Needed 150 times a year, this piston drives the wedge of a pneumatic gripper in a 196 mm bore at up to 8 bar and 80 °C, and pulls on the wedge's stem with 23.1 kN. Heights from the gripper's mounting face, piston down: the stem, 39.92 mm across, ends at 21.5 with an M16 thread and a 4 mm pin 15.5 mm off the axis, and its screw has a head 24 by 9 mm; the piston lands on a ring 184 to 194.8 mm across at 13.5, above a well 62 mm across with its floor at 7. It rises 30 mm until it meets a bush flange 56 mm across at 54.5, under a roof at 57.5, and carries two 25 by 5 mm magnets that face switch slots 107 mm from the axis, 23.7° apart, with their middle 60° anticlockwise of the pin, seen from above.

The screw decides the material. Only 5 mm of metal fits between its head and the stem, and a preload of 55 kN puts 55,000 / 225 = 244 MPa under the head. Quenched and tempered 42CrMo4 holds that; aluminium is too weak for so thin a shelf. The piston is turned from bar and nickel plated.

The disc is 13.5 mm thick and 195.4 mm across, so its steel stays 0.3 mm off the bore. One groove takes a 4 mm O-ring, squeezed by 15%, and a second takes a guide band. The rim, both grooves and the 40 mm stem seat are turned in one chucking, so they run true to each other.

A 60 mm hub reaches down into the well and hides the screw's head. On top, a recess 59 mm across and 2.5 mm deep takes the bush's flange at the end of the stroke. Three roots in the hub are R1.2, because the load reverses at every grip. The fourth, in the stem seat, is drawn sharp and must get R0.5 before the piston is made; the stem's end is tapered in by 0.8 mm and clears it.

The part in build123d (millimetres):

```python
"""Piston."""

from math import atan2, degrees, radians, tan
from build123d import *

TRAVEL = 30  # piston
BORE_D, ROD_D = 196, 40
FLANK_ANGLES = (60, 180, 300)
EDGE, MOUTH = 0.5, 0.3  # chamfers on lead-ins and edges, and on the mouths of holes
SWITCH_FLANK, SWITCH_U, SWITCH_VS = FLANK_ANGLES[0], 105, (-22, 22)  # two slots for magnetic switches, their middle 60 degrees round from the stem's pin
ROOF_Z = 57.5
BUSH_FLANGE_D = 56
BUSH_FLANGE_T = 3
BUSH_Z = ROOF_Z - BUSH_FLANGE_T
SPIGOT_Z = 13.5
WELL_Z = 7
PIN_D = 4
PIN_DEPTH = 4.2
PIN_CORE = 3.8
PIN_CORE_DEPTH = 5
PISTON_PLAY, AIR_GAP = 0.6, 0.5  # only the guide band and the ring touch the bore
PISTON_Z, PISTON_TOP = WELL_Z + AIR_GAP, ROOF_Z - TRAVEL - AIR_GAP
STOP_D, STOP_Z = BUSH_FLANGE_D + 3, BUSH_Z - TRAVEL  # recess whose floor meets the bush when the jaws are open
BOSS_D, ROD_SEAT_DEPTH = 60, 3
PISTON_ROOT_R = 1.2
RIM_CORD, RIM_GROOVE_D, RIM_GROOVE_W = 4, 189.2, 5  # squeezes the ring by 15%
RIM_SEAL_Z = 23
BAND_Z = 17
BAND_GROOVE_D, BAND_GROOVE_W = 192.9, 4.2
MAGNET_D, MAGNET_T, MAGNET_U, MAGNET_PLAY = 25, 5, 80, 0.1  # one faces each C-slot and gives 7 mT there
MAGNET_ANGLES = [SWITCH_FLANK + degrees(atan2(v, SWITCH_U)) for v in SWITCH_VS]
ROD_PIN_U, ROD_PIN_RISE = 15.5, 1.5  # the pin sits deeper in the rod, and clear of the screw's seat
ROD_M = 16
ROD_HEAD_H = 9
HEAD_SEAT_D, HEAD_SEAT_Z = 27, PISTON_Z + ROD_HEAD_H  # the head bears on the piston itself
ROD_Z = STOP_Z - ROD_SEAT_DEPTH
CLEAR = {5: 5.5, 8: 9, 16: 17}
OUTWARD = (Align.MIN, Align.CENTER)


def above(angle, u, v, z):
    """A place on a face that looks up."""
    return Rot(0, 0, angle) * Pos(u, v, z)


def drilling(d, depth, wide_d=0, wide_depth=0, point_angle=140, chamfered=False):
    """The room of a drilled hole below z = 0, with the drill's point, and a wider first length if it has one."""
    r = (wide_d or d) / 2
    mouth = [(r + MOUTH, 0), (r, -MOUTH)] if chamfered else [(r, 0)]
    step = [(r, -wide_depth), (d / 2, -wide_depth)] if wide_d else []
    with BuildPart() as room:
        with BuildSketch(Plane.XZ):
            Polygon((0, 0), *mouth, *step, (d / 2, -depth), (0, -depth - d / 2 / tan(radians(point_angle / 2))), align=None)
        revolve(axis=Axis.Z)
    return room.part


def pin_seat(deeper=0):
    """The room of an index pin's reamed hole."""
    return drilling(PIN_CORE, PIN_CORE_DEPTH + deeper, PIN_D, PIN_DEPTH + deeper, chamfered=True)


rim = (BORE_D - PISTON_PLAY) / 2
roots = ((BOSS_D / 2, SPIGOT_Z), (STOP_D / 2, STOP_Z), (HEAD_SEAT_D / 2, HEAD_SEAT_Z))
with BuildPart() as piston:
    with BuildSketch(Plane.XZ) as section:
        Polygon((HEAD_SEAT_D / 2, PISTON_Z), (BOSS_D / 2, PISTON_Z), roots[0], (rim, SPIGOT_Z),
                (rim, PISTON_TOP), (STOP_D / 2, PISTON_TOP), roots[1],
                (ROD_D / 2 + MOUTH, STOP_Z), (ROD_D / 2, STOP_Z - MOUTH), (ROD_D / 2, ROD_Z), (CLEAR[ROD_M] / 2, ROD_Z),
                (CLEAR[ROD_M] / 2, HEAD_SEAT_Z), roots[2], align=None)
        fillet([section.vertices().sort_by_distance((*root, 0))[0] for root in roots], PISTON_ROOT_R)
        chamfer(section.vertices().group_by(Axis.X)[-1], EDGE)
        for d, z, width in ((RIM_GROOVE_D, RIM_SEAL_Z, RIM_GROOVE_W), (BAND_GROOVE_D, BAND_Z, BAND_GROOVE_W)):
            with Locations((d / 2, z)):
                Rectangle(RIM_CORD, width, align=OUTWARD, mode=Mode.SUBTRACT)
    revolve(axis=Axis.Z)
    with Locations([above(a, MAGNET_U, 0, PISTON_TOP) for a in MAGNET_ANGLES]):
        Hole((MAGNET_D + MAGNET_PLAY) / 2, MAGNET_T)
    with Locations((ROD_PIN_U, 0, ROD_Z)):
        add(pin_seat(-ROD_PIN_RISE), mode=Mode.SUBTRACT)

result = piston.part
```
